A chuck's scroll, 112.1 mm in bore and about 2.5 kg with its levers, would drop out of the chuck body whenever the chuck is off its table. This part keeps it in. It lies between the body's underside and the flat table, in a gap set by its own thickness; the scroll's lower face is 3.1 mm above the table. A 76 mm spigot passes through the middle. Three M8 screws on a 96 mm circle clamp body to table through it with about 15 kN each, and the body offers three M4 threads on the same circle, 28° from them. Production is 1,000 a year.

Weight is no issue at 25 N; flatness and flush screws are, because the part becomes a spacer in the clamped joint. A ring laser cut from 3 mm S235 sheet has the even thickness that this needs, and leaves the scroll 0.1 mm to turn freely.

The outside is 130 mm, which reaches 9 mm under the scroll all round. The bore is 77 mm, clear of the spigot, so the spigot alone centres the chuck. Between ring and body about 4,950 mm² remains, and 45 kN presses on it at only 9 MPa.

Three 9 mm holes pass the M8 screws. Three M4 screws hold the ring when the chuck is off, with their heads sunk from the table's side: a 90° countersink takes 2.3 mm of the thickness and leaves a 0.7 mm land. Nothing then stands proud to tilt the chuck.

CAD program (build123d, mm):

```python
"""Retaining ring."""

from math import cos, radians, sin
from build123d import *

CLEAR = {3: 3.4, 4: 4.5, 5: 5.5, 6: 6.6, 8: 9, 10: 11}
CHUCK_CIRCLE = 96
CHUCK_SPIGOT = 76
KEEPER_D = 130
KEEPER_T = 3
CUT = Mode.SUBTRACT
DOWN = Rot(180, 0, 0)


def polar(r, angle):
    return r * cos(radians(angle)), r * sin(radians(angle))


def circle_of(d, count, start=0):
    return [polar(d / 2, start + 360 * k / count) for k in range(count)]


def outline(points):
    """A polygon; a third number rounds that corner."""
    with BuildSketch(mode=Mode.PRIVATE) as sketch:
        Polygon(*[p[:2] for p in points], align=None)
        for x, y, r in (p for p in points if len(p) == 3):
            fillet(sketch.vertices().sort_by_distance((x, y, 0))[0], r)
    return sketch.sketch


def prism(shape, z0, z1, at=((0, 0),), on=Plane.XY, mode=Mode.ADD):
    with BuildSketch(on.offset(z0)) as sketch:
        with Locations(*at):
            add(outline(shape) if isinstance(shape, list) else shape)
    extrude(sketch.sketch, z1 - z0, dir=on.z_dir, mode=mode)


def boss(d, z0, z1, at=((0, 0),), on=Plane.XY, mode=Mode.ADD):
    prism(Face(Wire.make_circle(d / 2)), z0, z1, at, on, mode)


def hole(d, z0, z1, at=((0, 0),), on=Plane.XY):
    boss(d, z0, z1, at, on, CUT)


def countersunk(d, z, at, on=Plane.XY):
    with Locations(on.offset(z)), Locations(*at):
        CounterSinkHole(CLEAR[d] / 2, 1.13 * d, counter_sink_angle=90)


def make_ring(bore, outside, length):
    with BuildPart() as ring:
        boss(outside, 0, length)
        hole(bore, 0, length)
    return ring.part


CHUCK_SCREWS = circle_of(CHUCK_CIRCLE, 3, 60)
KEEPER_SCREWS = circle_of(CHUCK_CIRCLE, 3, 32)

with BuildPart() as ring:
    add(make_ring(CHUCK_SPIGOT + 1, KEEPER_D, KEEPER_T))
    hole(CLEAR[8], 0, KEEPER_T, CHUCK_SCREWS)
    countersunk(4, 0, [(x, -y) for x, y in KEEPER_SCREWS], Plane(DOWN))

result = ring.part
```
